Room air enters a chiller through this front cover, which the user pulls off by hand to reach the filter. In mm from the centre line (x) and floor (z), it stands on two ledge lips at x ±162 whose tops are at z 45.4, and is held by four forward-facing 10 N magnets, 13 across, at x ±175, z 100 and 430, whose faces stand 7.8 in front of the cabinet's side lips and fascia. A plastic pull, 78 wide, is fixed by three 3.1 mm pegs at x -24, 0 and 24, z 445, and its finger sill, 66 wide, passes through the cover down to z 451; a USB socket behind at (0, 468) must stay reachable. The cabinet is 381 wide, the fascia's slope begins at z 475, and the 250 mm fan behind must not be throttled. Plan for 2,000 a year.

The magnets call for steel, and the fan calls for as much opening as the sheet can give. I use 1.2 mm DC01, punched, bent and powder-coated.

There are 1,520 square holes of 6.35 mm at a pitch of 8.9 mm. Together they open 61,300 mm², 1.25 times the fan's disc of 49,100 mm². A tool that punches 2 x 5 holes at a stroke makes the field in 152 strokes. The field ends at x ±167.8, and the magnets begin at 168.5, so they pull on unbroken metal with up to 40 N in all.

The upright edges are bent back 8 mm at 45°, and the top has an 8 mm return; both stiffen the perforated sheet. The return is interrupted at the pull, where a 66.4 mm slot takes the sill and leaves the USB socket open to the front.

A notch in the lower edge rests on the ledge's lips. It widens by 2.5 mm a side towards the bottom and so finds them by itself.

The model, in CadQuery:

```python
"""Grille."""

from math import cos, radians, sin, tan
import cadquery as cq

HALF = 190.5
HEM = 38
SKIN = 1.2
BEVEL = 8
GRILLE_TOP, MESH, MESH_PITCH, MESH_COUNT, MESH_Z = 472, 6.35, 8.9, (38, 40), 247
NOTCH_TOP = 45.4
NOTCH_HALF = 163.5
PULL_W = 78
PULL_BAR = 8
PULL_OPEN = 21.5
PULL_Z = GRILLE_TOP + 2.5
PULL_PEGS = [(x, -29.5) for x in (-24, 0, 24)]


def bend(r, angle):
    """A point on a bend that leaves the front sheet: (distance along the sheet, depth)."""
    a = radians(angle)
    return r * sin(a), 2 * SKIN - r * cos(a)


flat, corner, top = HALF - 0.5 - BEVEL, 2 * SKIN * tan(radians(22.5)), GRILLE_TOP - 2 * SKIN
slot = PULL_W / 2 - PULL_BAR + 2.2
slot_bottom = PULL_Z - PULL_OPEN - 2.2
edge = flat - corner

# Front sheet with the notch, the pull opening, the peg holes and the mesh
sheet = (
    cq.Workplane("XZ")
    .polyline([
        (-edge, HEM),
        (-NOTCH_HALF - 2.5, HEM),
        (-NOTCH_HALF, NOTCH_TOP),
        (NOTCH_HALF, NOTCH_TOP),
        (NOTCH_HALF + 2.5, HEM),
        (edge, HEM),
        (edge, top),
        (slot, top),
        (slot, slot_bottom),
        (-slot, slot_bottom),
        (-slot, top),
        (-edge, top),
    ])
    .close()
    .pushPoints([(x, PULL_Z + z) for x, z in PULL_PEGS])
    .circle(3.5 / 2)
    .center(0, MESH_Z)
    .rarray(MESH_PITCH, MESH_PITCH, *MESH_COUNT)
    .rect(MESH, MESH)
    .extrude(-SKIN, clean=False)
)

# Bevelled side, bent back by 45 degrees
tip = SKIN * sin(radians(45))
side = (
    cq.Workplane("XY", origin=(edge, 0, HEM))
    .moveTo(0, 0)
    .threePointArc(bend(2 * SKIN, 22.5), bend(2 * SKIN, 45))
    .lineTo(corner + BEVEL, BEVEL)
    .lineTo(corner + BEVEL - tip, BEVEL + tip)
    .lineTo(*bend(SKIN, 45))
    .threePointArc(bend(SKIN, 22.5), (0, SKIN))
    .close()
    .extrude(top - HEM)
)

# Top flange beside the pull, bent back by 90 degrees
flange_start = PULL_W / 2 + 0.3
flange = (
    cq.Workplane("YZ", origin=(flange_start, 0, top))
    .moveTo(0, 0)
    .threePointArc(bend(2 * SKIN, 45)[::-1], (2 * SKIN, 2 * SKIN))
    .lineTo(BEVEL, 2 * SKIN)
    .lineTo(BEVEL, SKIN)
    .lineTo(2 * SKIN, SKIN)
    .threePointArc(bend(SKIN, 45)[::-1], (SKIN, 0))
    .close()
    .extrude(edge - flange_start)
)

result = (
    sheet
    .union(side, clean=False)
    .union(side.mirror("YZ"), clean=False)
    .union(flange, clean=False)
    .union(flange.mirror("YZ"), clean=False)
)
```
